- Foot of a six-axis robot arm: holds the upright first axis and houses the cable that follows ±170° of turning. Heights are from the floor, radii from the axis.
- Floor: four M16 on a 250 mm square; 8 mm dowels at (100, 136) and (−100, −136).
- Reducer: 160 mm pilot, 190 mm flange seated at height 87, sixteen M8 on 175 mm. Gears below sweep radius 61; the shaft's screw ends at height 58.
- A stop block on that flange reaches height 136. The cable mustn't touch it.
- Turntable: rim turns outside radius 151 above height 140; sealing face at 152. The seal sits on 285 mm diameter at height 144. A 6 mm pin through the rim zeroes the axis, at radius 157 and 62° anticlockwise from the rear.
- Cable: 34 mm sleeve in two stacked runs under a plate at height 158, bend radius at least 50. It enters behind a 152 × 106 mm panel centred at height 66.
- Tilt 1,500 N·m, twist 1,850 N·m; coolant mist; 400 a year.

The part is a hollow drum with a pedestal inside and a box at the rear. Sand casting in grey iron gives that shape in one piece at 400 a year, stiff and cheap where weight does no harm.

The cable's trough lies between the pedestal, radius 100, and a bore of radius 137.5, so the 34 mm sleeve has 3.5 mm to spare. From its floor at height 20 to the plate at 158, two runs leave a bend radius of 52 mm. A cast shelf at height 122 carries part of the upper run. The pedestal ends in a collar up to height 135, which keeps the cable off the stop block.

The gear room's floor is at height 56, 2 mm below the shaft's screw, and is 12 mm thick. The foot is 20 mm thick. At 1,500 N·m of tilt two anchors pull about 1,500 / (2 × 0.275) = 2.7 kN each.

Faces to be machined carry 3 mm of stock, except in the panel's recess: as drawn, it is milled from the solid, 34 mm deep and up to 11.5 mm a side, which wastes 1.3 kg of iron. Before the pattern is made, the core must be widened there to 147 × 101 mm over the outer 31 mm. The reducer's pilot is bored to H7 in one clamping with its seat, because it centres the whole arm.

The part in FreeCAD (millimetres):

```python
"""Base."""

import math

import FreeCAD as App
import Part
from FreeCAD import Vector

STOCK = 3  # left on cast faces for machining
DRAFT, BLEND = 1.5, 3  # of the castings
LEAD = 0.5  # lead-in chamfer
PITCH = {4: 0.7, 5: 0.8, 8: 1.25, 10: 1.5}

# A two-stage cycloidal reducer; z runs from the carrier's face away from the motor.
RV_BODY_R, RV_ROOM_R = 80, 69
RV_SEAT, RV_LENGTH = 55, 65
RV_PILOT = RV_LENGTH + 1 - RV_SEAT
RV_CASE_PCD, RV_CASE_SCREW = 175, 8

CASE_SCREWS = 16
CARRIER_WALL = 32
GEAR_ROOM = 21
PORT = 10
PORT_THREAD = 15
ZERO_PIN, ZERO_RIB_R = 6, 7  # axes 1 to 3 are zeroed by a pin through two reamed holes
FOOT, FOOT_T, FOOT_CORNER, FOOT_PITCH = 300, 20, 22, 250
DRUM_R, DRUM_BORE_R, DRUM_TOP = 148, 137.5, 149
V_RING_R = 142.5
V_RING_SEAT = 144
PEDESTAL_R, FLOOR_T = 100, 12
GUARD_BORE_R, GUARD_TOP = 95.6, 135  # the pedestal's collar, which keeps the harness off the waist stop
BASE_PORT_Z, PORT_RIB = 63, (20, 74)  # the rib that carries the grease port across the trough: width, top
ANCHOR_FACE_R = 16.5  # DIN 974, for a washer ISO 7089 M16
BOX_END, BOX_W, BOX_LOW, BOX_TOP, BOX_WALL = 214, 164, 8, 124, 14
BOX_MID, BOX_H = (BOX_LOW + BOX_TOP) / 2, BOX_TOP - BOX_LOW
PANEL_W = 152
PANEL_H = 106
PANEL_SEAT = 180
PANEL_SCREWS, PANEL_CORNERS, PANEL_SIDE_UP = (140, 95), (138, 95), 10  # on each side, and at the corners
EARTH_UP, EARTH_FACE, EARTH_R = 12, 103, 8  # boss on the pedestal
SHELF_TOP, SHELF_ENDS, SHELF_RAMP = 122, (-48, 103), 24
WAIST_ZERO_R, WAIST_ZERO_TURN, WAIST_ZERO_TOP = 157, 62, 136
STOP_TURN = -7
BASE_PORT_TURN = 90 + STOP_TURN  # the grease port and its rib run midway between two screws of the reducer's case
WAIST_MOTOR_SEAT = 174
WAIST_CARRIER = WAIST_MOTOR_SEAT - CARRIER_WALL


def cos(degrees):
    return math.cos(math.radians(degrees))


def sin(degrees):
    return math.sin(math.radians(degrees))


def tan(degrees):
    return math.tan(math.radians(degrees))


def polar(r, angle):
    return r * cos(angle), r * sin(angle)


def ring(pcd, count, start=0):
    return [polar(pcd / 2, start + 360 * k / count) for k in range(count)]


def corners(w, h):
    return [(a * w / 2, b * h / 2) for a, b in ((1, 1), (-1, 1), (-1, -1), (1, -1))]


def outline(points):
    """A closed outline through (x, y), or (x, y, corner radius)."""
    spots = [Vector(p[0], p[1], 0) for p in points]
    bends = []
    for i, p in enumerate(points):
        here = spots[i]
        if len(p) > 2:
            back = (spots[i - 1] - here).normalize()
            ahead = (spots[(i + 1) % len(spots)] - here).normalize()
            half = math.degrees(back.getAngle(ahead)) / 2
            reach = p[2] / tan(half)
            middle = here + (back + ahead).normalize() * (p[2] / sin(half) - p[2])
            bends.append((here + back * reach, middle, here + ahead * reach))
        else:
            bends.append((here,))
    edges = []
    for i, bend in enumerate(bends):
        if len(bend) > 1:
            edges.append(Part.Arc(*bend).toShape())
        edges.append(Part.LineSegment(bend[-1], bends[(i + 1) % len(bends)][0]).toShape())
    return Part.Face(Part.Wire(edges))


def rectangle(w, h, r):
    return outline([(x, y, r) for x, y in corners(w, h)])


def oval(span, r):
    a = span / 2
    return Part.Face(Part.Wire([
        Part.LineSegment(Vector(-a, -r, 0), Vector(a, -r, 0)).toShape(),
        Part.Arc(Vector(a, -r, 0), Vector(a + r, 0, 0), Vector(a, r, 0)).toShape(),
        Part.LineSegment(Vector(a, r, 0), Vector(-a, r, 0)).toShape(),
        Part.Arc(Vector(-a, r, 0), Vector(-a - r, 0, 0), Vector(-a, -r, 0)).toShape(),
    ]))


def slab(face, z0, z1, plane):
    """Extrudes a face from z0 to z1 of the plane."""
    solid = face.translated(Vector(0, 0, min(z0, z1))).extrude(Vector(0, 0, abs(z1 - z0)))
    return solid.transformed(plane.toMatrix())


def drafted(wide, narrow, z0, z1):
    wires = [wide.OuterWire.translated(Vector(0, 0, z0)), narrow.OuterWire.translated(Vector(0, 0, z1))]
    return Part.makeLoft(wires, True, True)


def turned(profile, plane=App.Placement()):
    """Revolves a profile of (radius, z) about the plane's z axis."""
    face = outline(profile).rotated(Vector(0, 0, 0), Vector(1, 0, 0), 90)
    return face.revolve(Vector(0, 0, 0), Vector(0, 0, 1), 360).transformed(plane.toMatrix())


def blend(shape, r, spot):
    """Fillets the seam of a casting that passes nearest to the spot."""
    vertex = Part.Vertex(Vector(*spot))
    return shape.makeFillet(r, [min(shape.Edges, key=lambda e: e.distToShape(vertex)[0])])


def facing(origin, z_dir, x_dir):
    x, z = Vector(*x_dir), Vector(*z_dir)
    return App.Placement(Vector(*origin), App.Rotation(x, z.cross(x), z, "ZXY"))


def radial(origin, turn):
    """A plane whose z axis points away from the upright through the origin."""
    return facing(origin, (*polar(1, turn), 0), (*polar(1, turn + 90), 0))


XY = App.Placement()
BACK = facing((0, 0, BOX_MID), (1, 0, 0), (0, 1, 0))  # the connector box
EARTH_BOSS = facing((0, 0, BOX_MID + EARTH_UP), (1, 0, 0), (0, 0, 1))
WAIST_DRIVE = facing((0, 0, WAIST_CARRIER), (0, 0, -1), (0, 1, 0))
WAIST_CASE = facing((0, 0, WAIST_CARRIER), (0, 0, -1), (*polar(1, 90 + STOP_TURN), 0))


def holes(plane, spots, d, z0, z1, kind="drilled", runs_on=0):
    """Like holes, from their mouths at z0 to z1."""
    way = 1 if z1 > z0 else -1
    profile = [(0, z0), (d / 2, z0), (d / 2, z1)]
    end = z1
    if kind == "tapped":
        drill = round(d - PITCH[d] + 0.001, 1)
        end = z1 + way * (runs_on or 3 * PITCH[d])  # how much further the tap drill goes
        profile += [(drill / 2, z1), (drill / 2, end)]
    elif kind == "reamed":
        drill = d - 0.2
        end = z1 + way * 1.5
        profile += [(drill / 2, z1), (drill / 2, end)]
    profile.append((0, end))
    return Part.makeCompound([
        turned(profile, plane * App.Placement(Vector(x, y, 0), App.Rotation())) for x, y in spots
    ])


def base_form():
    inset = (FOOT_T + STOCK) * tan(DRAFT)
    foot = drafted(
        rectangle(FOOT + 1, FOOT + 1, FOOT_CORNER),
        rectangle(FOOT + 1 - 2 * inset, FOOT + 1 - 2 * inset, FOOT_CORNER - inset),
        -STOCK, FOOT_T)
    drum = turned([(0, FOOT_T), (DRUM_R, FOOT_T), (DRUM_R - (DRUM_TOP - FOOT_T) * tan(1.1), DRUM_TOP), (0, DRUM_TOP)])
    low, high, half = BOX_W / 2 + 1, BOX_W / 2 - 1.4, BOX_H / 2
    box = slab(outline([(-low, -half), (low, -half), (high, half, 3), (-high, half, 3)]), PEDESTAL_R, BOX_END, BACK)
    form = foot.fuse(drum).removeSplitter().fuse(box).removeSplitter()
    form = blend(form, BLEND + 1, (-DRUM_R, 0, FOOT_T))
    form = blend(form, BLEND, (math.sqrt(DRUM_R ** 2 - (BOX_W / 2) ** 2), BOX_W / 2, BOX_MID))
    r = ZERO_RIB_R + 2
    rib = drafted(oval(20, r), oval(20, r - (WAIST_ZERO_TOP - FOOT_T) * tan(1.1)), FOOT_T, WAIST_ZERO_TOP)  # for the zeroing pin
    place = App.Placement(Vector(*polar(WAIST_ZERO_R - 10, WAIST_ZERO_TURN), 0), App.Rotation(Vector(0, 0, 1), WAIST_ZERO_TURN))
    return form.fuse(rib.transformed(place.toMatrix())).removeSplitter()


def shelf():
    """It carries the loop's upper run, and has a ramp at each end."""
    low, top = BOX_TOP - BOX_WALL - 1, SHELF_TOP + STOCK
    start, end = SHELF_ENDS
    ledge = Part.makeCylinder(DRUM_BORE_R + 2, SHELF_TOP - low, Vector(0, 0, low), Vector(0, 0, 1), end - start)
    ledge = ledge.rotated(Vector(0, 0, 0), Vector(0, 0, 1), start)
    ledge = ledge.cut(Part.makeCylinder(PEDESTAL_R - 2, SHELF_TOP - low, Vector(0, 0, low)))
    for turn, way in zip(SHELF_ENDS, (1, -1)):
        ramp = outline([(0, low + 4), (way * SHELF_RAMP, top), (0, top)])
        ledge = ledge.cut(slab(ramp, PEDESTAL_R - 10, DRUM_R, radial((0, 0, 0), turn)))
    return ledge


def base_room():
    """The trough for the harness loop, the seat in the pedestal, and the way to the box."""
    seat, top = WAIST_CARRIER - RV_SEAT, DRUM_TOP + STOCK
    guard = [(GUARD_BORE_R, seat), (GUARD_BORE_R, GUARD_TOP), (PEDESTAL_R, GUARD_TOP, 3)]
    room = turned([(0, seat), *guard, (PEDESTAL_R, FOOT_T, 5), (DRUM_BORE_R, FOOT_T, 5), (DRUM_BORE_R, top), (0, top)])
    room = room.cut(shelf())
    wide, high = PORT_RIB
    rib = outline([(-wide / 2, 0), (wide / 2, 0), (wide / 2, high, 8), (-wide / 2, high, 8)])
    room = room.cut(slab(rib, PEDESTAL_R - 2, DRUM_R, radial((0, 0, 0), BASE_PORT_TURN)))
    way = rectangle(BOX_W - 2 * BOX_WALL - 6, BOX_H - 2 * BOX_WALL - 2, 6)
    room = room.fuse(slab(way, PEDESTAL_R + 14, BOX_END, BACK)).removeSplitter()
    boss = [(0, PEDESTAL_R - 2), (EARTH_R, PEDESTAL_R - 2), (EARTH_R, EARTH_FACE), (0, EARTH_FACE)]
    return room.cut(turned(boss, EARTH_BOSS))


def gear_room():
    """The cast hollow for a reducer's spur gears and grease."""
    step, floor = RV_SEAT + RV_PILOT - STOCK, RV_LENGTH + GEAR_ROOM
    return turned([(0, step), (RV_ROOM_R + 0.5, step), (RV_ROOM_R - 0.5, floor, 4), (0, floor)], WAIST_DRIVE)


def base_underside():
    """The hollow under the pedestal."""
    top = WAIST_CARRIER - RV_LENGTH - GEAR_ROOM - FLOOR_T
    return turned([(0, -STOCK), (RV_BODY_R, -STOCK), (RV_BODY_R - 2, top, 8), (0, top)])


def case_pilot():
    end = RV_SEAT + RV_PILOT
    mouth = [(RV_BODY_R + 2 * LEAD, RV_SEAT), (RV_BODY_R, RV_SEAT + 2 * LEAD)]
    return turned([(0, RV_SEAT), *mouth, (RV_BODY_R, end), (0, end)], WAIST_CASE)


def grease_port():
    """A plugged grease port. Each reducer has one on either side, so that new grease drives the old through it."""
    mouth = DRUM_R - LEAD
    floor = mouth - PORT_THREAD
    plane = radial((0, 0, BASE_PORT_Z), BASE_PORT_TURN)
    return holes(plane, [(0, 0)], PORT, mouth, floor, "tapped", runs_on=floor - RV_ROOM_R + 3)


PANEL_SPOTS = corners(*PANEL_CORNERS) + [spot for side in (1, -1) for spot in ((side * PANEL_SCREWS[0] / 2, PANEL_SIDE_UP), (0, side * PANEL_SCREWS[1] / 2))]
WAIST_ZERO = [polar(WAIST_ZERO_R, WAIST_ZERO_TURN)]
CASE_SPOTS = ring(RV_CASE_PCD, CASE_SCREWS, 180 / CASE_SCREWS)
V_RING = [(V_RING_R, V_RING_SEAT), (DRUM_R, V_RING_SEAT), (DRUM_R, DRUM_TOP), (V_RING_R, DRUM_TOP)]
BASE_CUTS = [
    base_room(),
    gear_room(),
    base_underside(),
    turned(V_RING),
    slab(rectangle(FOOT + 4, FOOT + 4, 2), -STOCK, 0, XY),  # sole
    holes(XY, corners(FOOT_PITCH, FOOT_PITCH), 18, 0, FOOT_T),  # M16
    holes(XY, [(100, 136), (-100, -136)], 8, 0, 12, "reamed"),  # floor dowels
    case_pilot(),
    holes(WAIST_CASE, CASE_SPOTS, RV_CASE_SCREW, RV_SEAT, RV_SEAT + 2.5 * RV_CASE_SCREW, "tapped"),  # case screws
    holes(XY, WAIST_ZERO, ZERO_PIN, WAIST_ZERO_TOP, WAIST_ZERO_TOP - 2 * ZERO_PIN, "reamed"),  # zeroing pin
    *[Part.makeCylinder(ANCHOR_FACE_R, 3, Vector(x, y, FOOT_T - 2)) for x, y in corners(FOOT_PITCH, FOOT_PITCH)],  # anchor spot faces
    slab(rectangle(PANEL_W + 1, PANEL_H + 1, 8.5), BOX_END, PANEL_SEAT, BACK),  # panel recess
]
BASE_JIG = [
    grease_port(),
    holes(EARTH_BOSS, [(0, 0)], 5, EARTH_FACE, EARTH_FACE - 11, "tapped"),  # earth screw
    holes(BACK, PANEL_SPOTS, 4, PANEL_SEAT, PANEL_SEAT - 10, "tapped"),  # panel screws
]

base = base_form()
for cutter in BASE_CUTS + BASE_JIG:
    base = base.cut(cutter)

result = base.removeSplitter()
Part.show(result)
```
